- A soft rest on a model boat's foredeck, under the foot of a sloping strut. There is one on each side, so two are needed for the single boat.
- Datum: the deck's surface on the centre line, below the foremost edge of the hull's rim. Sizes run outboard, aft and up.
- The strut is a bar 7.4 mm wide, coming down forward at 51.5 degrees. Its end is round, and its lowest point is 7.5 mm above the deck, 80 mm outboard and 42 mm aft.
- The rim stands round the deck. Its inner edge is an arc of 84 mm radius, centred 18 mm outboard and 96 mm aft.
- An upright axle, 4.8 mm across, stands 88 mm outboard and 70 mm aft.
- Light knocks only; splashes of fresh water.

The foot ends 7.5 mm above the deck, so the edge of an 8 mm foam sheet just meets it and cushions a knock. It is laser-cut and stuck down.

The pad runs from 65 to 83 mm outboard and from 35 to 67 mm aft, which gives plenty of glued area behind the foot. A plain rectangle would not fit: its front outer corner would lie 89 mm from the centre of the rim's arc, which has a radius of only 84 mm. I cut that corner off, from 83 mm outboard at 47 mm aft to 73 mm outboard at 35 mm aft. The strut meets the pad along this sloping edge, with its lowest point just outside it. The pad also clears the upright axle by 4.6 mm.

All corners have a 3 mm radius. Both faces are alike, so the same piece turned over serves the other side.

CAD program (CadQuery, mm):

```python
"""Pink pad. x runs outboard, y aft and z up. The origin is on the centre line, 166 mm aft of the brief's datum
and 4 mm above the deck, at the middle of the pad's thickness."""

import cadquery as cq

PAD_T = 8
PINK_PAD = [(65, -99), (83, -99), (83, -119), (73, -131), (65, -131)]
PAD_R = 3

result = (
    cq.Workplane("XY")
    .polyline(PINK_PAD)
    .close()
    .extrude(PAD_T / 2, both=True)
    .edges("|Z")
    .fillet(PAD_R)
)
```
